A desktop robot arm stands on a drum that turns endlessly round a fixed post. At full stretch the arm tries to tip the drum off its seat, and people pick the product up by the arm. This part keeps drum and post together. Heights are from the post's top face.

- Post: 14 mm across, with a 7.3 mm square socket 3.3 mm deep and a 2.3 mm hole down its axis.
- Drum: bore 14.4 mm, with a boss 19 mm across whose top lies at −0.2 mm. It must turn freely under the part.
- Leads cross at +5.6 mm; everything stays below them.
- Upward load: 0.3 N steadily, and about 5 N when the base is jerked up by the arm.
- The drum's rubbing must not work the part loose.
- Fitted and removed from above. 100 are needed yearly.

The drum can rub in one direction for minutes, which would slowly unscrew a plain washer. So the disc has a 7 mm square key, 3 mm long, that sits in the post's socket with 0.15 mm a side. The key takes the drag, and the screw only clamps.

The disc is 19 mm across, like the boss below it, and overlaps the 14.4 mm bore by 2.3 mm all round. It rests on the post, so the drum keeps its 0.2 mm of lift. At 2.8 mm thick it leaves 2.8 mm under the leads for a screw head. A 3.3 mm hole passes a 2.9 mm thread-forming screw into the post.

It is printed solid in PLA, on its top, with the key and the sliding face upward. No support then touches either. The loads are small and the piece is tiny, so nothing stronger is needed.

The model, in CadQuery:

```python
"""Retainer."""

import cadquery as cq

EDGE = 0.4  # broken edges and lead-ins
KEY_W = 7
KEY_H = 3
RETAINER_D, RETAINER_T = 19, 2.8
BIG_CLEAR_D = 3.3

result = (
    cq.Workplane("XY")
    .circle(RETAINER_D / 2)
    .extrude(RETAINER_T)
    .faces(">Z")
    .edges()
    .chamfer(EDGE)
    .faces("<Z")
    .workplane()
    .rect(KEY_W, KEY_W)
    .extrude(KEY_H)
    .faces("<Z")
    .edges()
    .chamfer(EDGE)
    .faces("<Z")
    .workplane()
    .hole(BIG_CLEAR_D)
)
```
